A two-stage vane vacuum pump needs the rotor of its 40 mm long second stage, which turns at 492 rpm on a 24.98 mm shaft and takes a rated 29 N m through a key 8 mm wide, 32 mm long and 3 mm proud. Measured from the shaft's axis and the chamber's mid-length, the cast-iron bore is 140 mm across and 10 mm off centre, and must come within 0.025 mm of the rotor along one line; two opposed vanes, 9.92 mm thick, 42 mm high and 39.85 mm long, follow the bore, pushed apart by two 6 mm springs that cross the shaft 10 mm either side of mid-length, square to the key. The vanes push the oil under their roots to and fro, the oil stays below 80 °C, and 600 rotors are needed a year.

The sealing line sets the diameter: 2 x (70 - 10 - 0.025) = 119.95 mm. I turn the rotor from cast iron, so that it grows with its chamber, then slot it, broach the keyway and grind it to suit its own stator. At 39.9 mm long it has 0.05 mm of play at each end. The outer edges stay sharp, because a chamfer would open a leak beside the sealing line.

The slots are 10 mm wide, with floors 16.5 mm from the axis. A vane's root comes in to 60 - 42 = 18 mm, so 1.5 mm stays free. At full reach the root stands at 38 mm, and 22 mm of vane is still guided.

A recess in each end, 45 mm across and 4 mm deep, joins the two slots, so oil displaced by one vane can pass to the other. Holes of 7 mm let the springs through. The key bears 29,000 / 12.5 / (3 x 24) = 32 MPa.

The part in build123d (millimetres):

```python
"""Second rotor."""

from build123d import *

KEY_W = 8
KEY_ROOM = 3.3
BORE, OFFSET, SEAL_GAP, END_PLAY = 140, 10, 0.025, 0.05  # the gap is the least that the play of bearings and rotor can leave
ROTOR_D = BORE - 2 * OFFSET - 2 * SEAL_GAP
STAGE_2 = 40
VANE_T = 10
SLOT_FLOOR = 16.5
ROTOR_ROOM_D = 45
ROTOR_ROOM_2 = 4
SPRING_HOLE = 7
SPRINGS_2 = (-10, 10)
SHAFT_D = 25
UP, UNDER = (Align.CENTER, Align.CENTER, Align.MIN), (Align.CENTER, Align.CENTER, Align.MAX)


def outline(points, plane=Plane.XY):
    """A closed outline; a third number rounds that corner."""
    with BuildSketch(plane) as sketch:
        with BuildLine():
            Polyline(*[p[:2] for p in points], close=True)
        make_face()
        for u, v, r in (p for p in points if len(p) == 3):
            fillet(sketch.vertices().sort_by_distance((u, v, 0))[0], r)
    return sketch.sketch


def half_section(*points):
    """(radius, z) corners of a turned piece."""
    return outline(points, Plane.XZ)


def drill(plane, places, d, depth):
    """Holes into the face at plane; a negative depth goes in from underneath."""
    with Locations(plane), Locations(*places):
        Cylinder(d / 2, abs(depth), align=UNDER if depth > 0 else UP, mode=Mode.SUBTRACT)


def lead_in(d, mouth, way, size=0.5):
    """Corners of a bore's chamfered mouth, from the face inward."""
    return [(d / 2 + size, mouth), (d / 2, mouth + way * size)]


def keyway(d):
    with BuildSketch() as sketch:
        Rectangle(KEY_W, d / 2 + KEY_ROOM, align=(Align.CENTER, Align.MIN))
    return sketch.sketch


stage = STAGE_2
springs = SPRINGS_2
room = ROTOR_ROOM_2

r, h, recess = ROTOR_D / 2, stage / 2 - END_PLAY, ROTOR_ROOM_D / 2
with BuildPart() as rotor:
    revolve(half_section((recess, room - h), (recess, -h), (r, -h), (r, h), (recess, h), (recess, h - room),
                         *lead_in(SHAFT_D, h - room, -1), *lead_in(SHAFT_D, room - h, 1)[::-1]), Axis.Z)
    with BuildSketch():
        add(keyway(SHAFT_D))
        with PolarLocations(SLOT_FLOOR, 2):
            Rectangle(r, VANE_T, align=(Align.MIN, Align.CENTER))
    extrude(amount=h, both=True, mode=Mode.SUBTRACT)
    drill(Plane.YZ.offset(r), [(0, z) for z in springs], SPRING_HOLE, ROTOR_D)

result = rotor.part
```
